This sheet closes the underside of a climbing carriage, keeping splashes and hands out. 200 a year; every kilogram is lifted.

Datum: midway between the posts; x across, y toward the rear.

- Side plates: inner faces at x ±446. Front wall's inner face at y −233.8, rear wall's at 278.8.
- Cross members above, 25 mm wide, at y −162.5 and 227.5; screws at x 0 and ±350.
- Front wall screws, M5: x 0 and ±215, 13 mm above the guard's underside.
- Passing through: posts, x ±380 to 440, y ±35, with racks 16 mm deep in front and screw heads 3.3 mm high behind; gearbox, x −303 to −192, y −148 to −4; from below, a pump, x 238 to 292, y −243 to −181, with screw heads 3.3 mm high behind, up to 135 mm above the guard's underside. The front wall has a notch for the pump too, 62 mm wide and 140 mm high.
- Lower wheels, x ±409 to 439, y ±35 to ±85: they hang 3 mm below the guard, which is lifted past them when it is fitted.
- Above, a bare drive shaft, 25 mm thick, turns at y −76, 43 mm above the guard's underside.
- A radio receiver of 0.3 kg hangs below at (40, 165): cable outlet 18 mm, two M5 screws 128 mm apart.

The guard carries little more than itself and a 0.3 kg receiver, so weight decides. One millimetre of 5052 weighs about a third of the same sheet in steel, and folds without cracking. Fresh cement attacks bare aluminium, so it must be hosed off; I accept that for the weight.

The sheet is 890 mm wide, 1 mm clear of each side plate. Posts and wheels get openings that run out to the sides; the posts have at least 5 mm of room, their screw heads 3.7, the wheels 3. The gearbox has a closed window, and the pump a notch from the front edge with 3 mm on either side and 2.7 behind its screw heads.

A notch alone would not keep hands out: once the carriage climbs off the pump, it is an open hole, 60 by 54 mm, and the turning shaft is 87 mm behind it. So a cowl of 1 mm sheet stands over it, 60 mm wide and 140 mm high inside, closed at the top, back and sides. Its front stays open, because the pump stands out through the wall's notch. Outside it is 62 mm wide, like the wall's notch; the control box's flange, 0.6 mm to its left, leaves no room for more. Its back stands over the front cross member, level with the notch's rear edge, so that the pump's screw heads keep their 2.7 mm; in front of the cross member they would have 1.7 at best.

The cowl is TIG-welded to the guard along both sides and adds 74 g. Its front edges meet the wall round the wall's notch, and a bead of polyurethane sealant closes that joint. The gaps round the cross member are under 2 mm, so no hand gets past it to the shaft.

The guard is lifted 2 mm forward of its place, which leaves 1 mm at wheels, gearbox and cross member, and is then pushed back, so that the cowl reaches over the cross member. The front wall goes on afterwards, and has to come off before the guard does.

As the carriage comes down, the cowl closes to 5 mm above the pump and would crush a hand left there. I ask the front wall's designer for a warning sign beside its notch.

At the front a 20 mm lip is folded up against the wall. Its three 6.4 mm holes take clinched M5 nuts, because nobody can reach behind it with a spanner. It stops short of the pump's notch. Six 4.5 mm holes screw the sheet to the cross members. All openings come off the laser in the flat.

CAD program (build123d, mm):

```python
"""Bottom guard."""

import math
from build123d import *

X = (1, 0, 0)
NEG_Y = (0, -1, 0)
SIDES = (-1, 1)
CLEAR = {4: 4.5, 5: 5.5, 6: 6.6, 8: 9, 10: 11}
SHEET = 1.2
CLINCH_HOLE = 6.4  # M5 clinch nuts
POST_X = 410
PEDAL_SHAFT_X = (-196, 265)
PUMP_X = PEDAL_SHAFT_X[1]
POST_W = 60
POST_D = 70
MODULE = 2.5
TEETH = 22
PINION_R = MODULE * TEETH / 2
RACK_H = 16
FLOOR = 240
FRONT = -235
REAR = 280
FRAME_X, FRAME_T, STANDOFF, GUARD_T = 446, 5, 25, 1
FRAME_OUT = FRAME_X + FRAME_T
COVER_X = FRAME_OUT + STANDOFF
TIE, TIE_Y = (25, 15), (-162.5, 227.5)  # cross members
GUARD_SCREWS = [(x, y) for x in (-350, 0, 350) for y in TIE_Y]
NOTCH_W = 62  # the front wall's, and the cowl's outside
COWL_W, COWL_H, COWL_GAP = 60, 140, 1  # inside, and its room round the cross member
SKIRT_SCREWS, GUARD_LIP = [(x, 253) for x in (-215, 0, 215)], 20
WHEEL_D, WHEEL_W, WHEEL_X = 50, 30, 424  # guide wheels, which reach out to the stiff corner of the post
SHAFT = (-POST_D / 2 - RACK_H + MODULE - PINION_R, 283)
REDUCER_X = -250
REDUCER_HALF = 53
RECEIVER = (40, 165)
RECEIVER_EARS = 128


def polar(centre, radius, angle):
    return (centre[0] + radius * math.cos(math.radians(angle)), centre[1] + radius * math.sin(math.radians(angle)))


def heading(a, b):
    return math.degrees(math.atan2(b[1] - a[1], b[0] - a[0]))


def front_view(y=0, z=0):
    """A plane drawn on in x and z, for a piece whose own origin is at height z."""
    return Plane((0, y, -z), X, NEG_Y)


def folded(plane, line, thickness, radius=None):
    """The section of a folded sheet along its middle line."""
    radius = radius or thickness
    ways = [heading(a, b) for a, b in zip(line, line[1:])]
    turns = [0, *((b - a + 180) % 360 - 180 for a, b in zip(ways, ways[1:])), 0]
    faces = {s: [polar(p, thickness / 2 / math.cos(math.radians(turn / 2)), way + turn / 2 + 90 * s) for p, way, turn in zip(line, [ways[0], *ways], turns)] for s in SIDES}
    with BuildSketch(plane) as section:
        Polygon(*faces[-1], *faces[1][::-1], align=None)
        for s in SIDES:
            for point, turn in zip(faces[s][1:-1], turns[1:-1]):
                fillet(section.vertices().sort_by_distance((*point, 0))[0], radius if turn * s > 0 else radius + thickness)
    return section.sketch


def circles(plane, points, diameter):
    with BuildSketch(plane) as pattern:
        with Locations(*points):
            Circle(diameter / 2)
    return pattern.sketch


def window(plane, across, up, radius=0):
    """A rectangle between two pairs of limits."""
    with BuildSketch(plane) as shape:
        with Locations((sum(across) / 2, sum(up) / 2)):
            Rectangle(abs(across[1] - across[0]), abs(up[1] - up[0]))
        if radius:
            fillet(shape.vertices(), radius)
    return shape.sketch


lip = FRONT + SHEET + GUARD_T / 2
notch_end = TIE_Y[0] - TIE[0] / 2
side, back = (COWL_W + GUARD_T) / 2, notch_end + GUARD_T / 2  # the middle of the cowl's sheet
with BuildPart() as guard:
    extrude(window(Plane.XY, (1 - FRAME_X, FRAME_X - 1), (FRONT + 6, REAR - 4), 3), GUARD_T)
    extrude(folded(Plane.YZ, [(lip, GUARD_LIP), (lip, GUARD_T / 2), (lip + 10, GUARD_T / 2)], GUARD_T), SKIRT_SCREWS[-1][0] + 12, both=True)
    extrude(circles(front_view(FRONT, FLOOR), SKIRT_SCREWS, CLINCH_HOLE), -5, mode=Mode.SUBTRACT)
    for s in SIDES:
        extrude(window(Plane.XY, (s * (POST_X - POST_W / 2 - 5), s * COVER_X), (-POST_D / 2 - RACK_H - 5, POST_D / 2 + 7), 3), GUARD_T, mode=Mode.SUBTRACT)
        extrude(window(Plane.XY, (s * (WHEEL_X - WHEEL_W / 2 - 3), s * COVER_X), [e * (POST_D / 2 + WHEEL_D + 3) for e in SIDES], 3), GUARD_T, mode=Mode.SUBTRACT)
    extrude(window(Plane.XY, (PUMP_X - COWL_W / 2, PUMP_X + COWL_W / 2), (FRONT - 10, notch_end), 3), GUARD_T, mode=Mode.SUBTRACT)
    # The cowl, welded on: sides and back, top, and room for the cross member under its back
    extrude(folded(Plane.XY.offset(GUARD_T), [(PUMP_X - side, FRONT + SHEET), (PUMP_X - side, back), (PUMP_X + side, back), (PUMP_X + side, FRONT + SHEET)], GUARD_T), COWL_H - GUARD_T)
    extrude(window(Plane.XY.offset(COWL_H), (PUMP_X - NOTCH_W / 2, PUMP_X + NOTCH_W / 2), (FRONT + SHEET, back + GUARD_T / 2)), GUARD_T)
    extrude(window(Plane.XY.offset(GUARD_T), (PUMP_X - NOTCH_W, PUMP_X + NOTCH_W), (notch_end - COWL_GAP, notch_end + TIE[0])), TIE[1] + COWL_GAP, mode=Mode.SUBTRACT)
    extrude(window(Plane.XY, (REDUCER_X - REDUCER_HALF - 4, REDUCER_X + REDUCER_HALF + 14), (SHAFT[0] - 74, SHAFT[0] + 75), 3), GUARD_T, mode=Mode.SUBTRACT)
    with Locations(*GUARD_SCREWS):
        Hole(CLEAR[4] / 2)
    with Locations(RECEIVER):
        Hole(10)
        with GridLocations(RECEIVER_EARS, 0, 2, 1):
            Hole(CLEAR[5] / 2)

result = guard.part
```
